A telescopic stay limits how far a robot's service door opens. One end is pinned to the frame, the other to the door, and each pin needs something to stand on.

Requirements
- Pin: a shoulder screw, 8 mm shoulder, M6 thread 11 long, its axis 32 mm from the mounting surface.
- The stay's eye is 16 mm round and lies on the piece's face.
- Mounting surface: the flat side of a steel tube on the frame, and on the door the bottom of a steel channel, 31 wide inside, with legs that rise 21.7 mm. Both may be welded.
- Pull along the stay with the door against its stop: 470 N, at worst straight across the piece.
- The same piece at both ends: 400 a year.

A small flat tongue, welded on by its root, is enough. I cut it by laser from 6.35 mm S235, which gives the M6 a full diameter of thread without a nut, and tap it.

It is 24 mm wide. The pull acts 32 mm from the root, so the moment is 15 N m and the stress there 15,000 / 610 = 25 MPa. The width is there more for a decent length of weld than for strength.

With the pin at 32 mm, the eye's edge stays 24 mm from the surface and passes the channel's legs by about 2 mm. Beyond the pin the tongue runs on for 12 mm and ends in 11 mm corners, almost a half circle, so no sharp corner points at whoever reaches in through the door. It is coated together with the part that it is welded to.

The part in CadQuery (millimetres):

```python
"""Check lug."""

import cadquery as cq

STOUT = 6.35

CHECK_REACH = 32
CHECK_LUG_HALF = 12

half, tip = CHECK_LUG_HALF, CHECK_REACH + CHECK_LUG_HALF

result = (
    cq.Workplane("XY")
    .box(2 * half, tip, STOUT, centered=(True, False, False))
    .edges("|Z and >Y")
    .fillet(half - 1)
    .faces(">Z")
    .workplane(origin=(0, CHECK_REACH, 0))
    .hole(6)
)
```
